Pressed by the sound hand, this part frees the fingers of an electric hand whose power has gone; otherwise it holds a ring of 22 mm diameter, which has twelve notches 1.8 mm wide at a radius of 10.4 mm, with 30-degree flanks and floors at 10 mm. With the ring's axis as origin, x toward the wrist and y toward the back of the hand, it swings up to 7 degrees on a 2.5 mm pin at (10.7, 8.5), in a slot 3.5 mm high that is closed at x = 17.5, and a 50 N spring pushes it toward the wrist at (9, 16). The ring must slip under overload, at about 125 N on its rim in either direction; the pressing point lies above y = 25 and reaches to about x = -10, over a guard that ends at y = 21.7 at the lever's height, but whose hood runs on under the pressing point, 0.6 mm below the slot, and 200 are needed yearly.

The tooth slides out of a hardened notch at each overload, so the lever is 16MnCr5, milled from plate, with the tooth case-hardened. At 3 mm thick it has 0.25 mm on each side in the slot.

The tooth is 1.8 mm wide at its tip, with the notch's 30-degree flanks. It ends at a radius of 10.4 mm, 0.4 mm clear of the floor, so it seats on its flanks without play. The pin's x of 10.7 mm matches the radius of contact, so a push along the rim has almost no lever about the pin. But the flanks bear 1.1 mm either side of the tooth's middle, so the thrust that lifts the tooth has a lever of 9.6 mm when the ring pushes it toward the back of the hand, and of 7.4 mm toward the palm. The ring therefore slips about 13% below the mean load one way and 13% above it the other. A pin at x = 11.1 mm, in lever and hand alike, would even the two.

The spring acts 7.5 mm above the pin and the tooth 8.5 mm below it, which puts about 45 N on the tooth. The final slip torque also depends on grease and needs a test.

A tail bent over the back of the hand gives the finger about 20 mm of lever, so about 20 N frees the ring. At full stroke the tail still clears the guard.

CAD program (build123d, mm):

```python
"""Release lever. x and y run as in the brief, but the ring's axis lies at MOTOR_AT, and the slot's mid-height at z = -5.55."""

import math
from collections import namedtuple
from build123d import *

Drilling = namedtuple("Drilling", "kind at along d depth through mouth", defaults=[False, 0])
UP = (0, 0, 1)
DOWN = (0, 0, -1)
PITCH = {2: 0.4, 2.5: 0.45, 3: 0.5, 4: 0.7, 8: 1, 10: 1, 12: 1.5, 16: 1}
BORE_LEAD = 0.3
MOTOR_AT = (-21, -7)
TOOTH_TIP = 10.4
TOOTH_W = 1.8
TOOTH_FLANK = 30
LEVER_PIVOT = (-10.3, 1.5)
LEVER_EYE = 2.5
LEVER_Z = (-7.05, -4.05)
LEVER_BAR, LEVER_SEAT, LEVER_TAIL, LEVER_END = (-8.6, -5.9), -12, (18.5, 21.5), -32  # all through its stroke the tail is 0.8 mm clear of the guard
DOWEL_D = 2.5


def reamed(at, along, d, depth, through=True, lead=BORE_LEAD):
    return Drilling("ream", at, along, d, depth, through, d + 2 * lead if lead else 0)


def pilot_of(hole):
    """Diameter and depth of the drill that goes before a tap or reamer."""
    if hole.kind == "tap":
        return hole.d - PITCH[hole.d], hole.depth + 1.6 * PITCH[hole.d]
    if hole.kind == "ream":
        return round((hole.d - 0.2) * 20) / 20, hole.depth + 0.6
    return hole.d, hole.depth


def cut(holes):
    """Cuts drilled, reamed and tapped holes, each with its countersink and drill point, in the piece being built."""
    for hole in holes:
        r, (pilot, deep) = hole.d / 2, pilot_of(hole)
        points = [(hole.mouth / 2, 0), (r, hole.mouth / 2 - r)] if hole.mouth > hole.d else [(r, 0)]
        points += [(r, hole.depth)]
        if not hole.through and hole.kind != "drill":
            points += [(pilot / 2, hole.depth), (pilot / 2, deep)]
        points += [(0, hole.depth if hole.through else deep + pilot / 2 * math.tan(math.radians(20))), (0, 0)]
        frame = Plane(hole.at, z_dir=hole.along)
        with BuildSketch(Plane(hole.at, x_dir=frame.x_dir, z_dir=-frame.y_dir)) as half:
            Polygon(*points, align=None)
        revolve(half.sketch, Axis(hole.at, hole.along), mode=Mode.SUBTRACT)


def layer(sketch, low, high, mode=Mode.ADD):
    """A plan sketch extruded between two heights."""
    extrude(sketch.moved(Pos(0, 0, min(low, high))), abs(high - low), dir=UP, mode=mode)


def eased(plan, radius):
    """The plan with its inside corners rounded for a mill."""
    outline = plan.face().outer_wire().offset_2d(radius).offset_2d(-radius)
    return Face(outline) if Face(outline).normal_at().Z > 0 else -Face(outline)


def flank_at(radius):
    """Half the width of the lever's tooth, and of the ring's notches, at a distance from the ring's axis."""
    return TOOTH_W / 2 + (radius - TOOTH_TIP) * math.tan(math.radians(TOOTH_FLANK))


LEVER_HOLE = reamed((*LEVER_PIVOT, LEVER_Z[1]), DOWN, DOWEL_D + 0.06, LEVER_Z[1] - LEVER_Z[0], lead=0.2)


def release_plan():
    (x, y), (near, far), (inner, outer) = MOTOR_AT, LEVER_BAR, LEVER_TAIL
    heel = flank_at(near - x)
    with BuildSketch() as plan:
        Polygon((x + TOOTH_TIP, y + TOOTH_W / 2), (x + TOOTH_TIP, y - TOOTH_W / 2), (near, y - heel), (far, y - heel), (far, LEVER_PIVOT[1]), (near, outer), (LEVER_END, outer),
                (LEVER_END, inner), (LEVER_SEAT, inner), (LEVER_SEAT, LEVER_PIVOT[1]), (near, LEVER_PIVOT[1]), (near, y + heel), align=None)
        fillet(plan.vertices().filter_by(lambda v: v.X < LEVER_SEAT - 1 or v.Y > outer - 0.1), 1.2)
        with Locations(LEVER_PIVOT):
            Circle(LEVER_EYE)
    return eased(plan.sketch, 1.6)


with BuildPart() as release:
    layer(release_plan(), *LEVER_Z)
    cut([LEVER_HOLE])

result = release.part
```
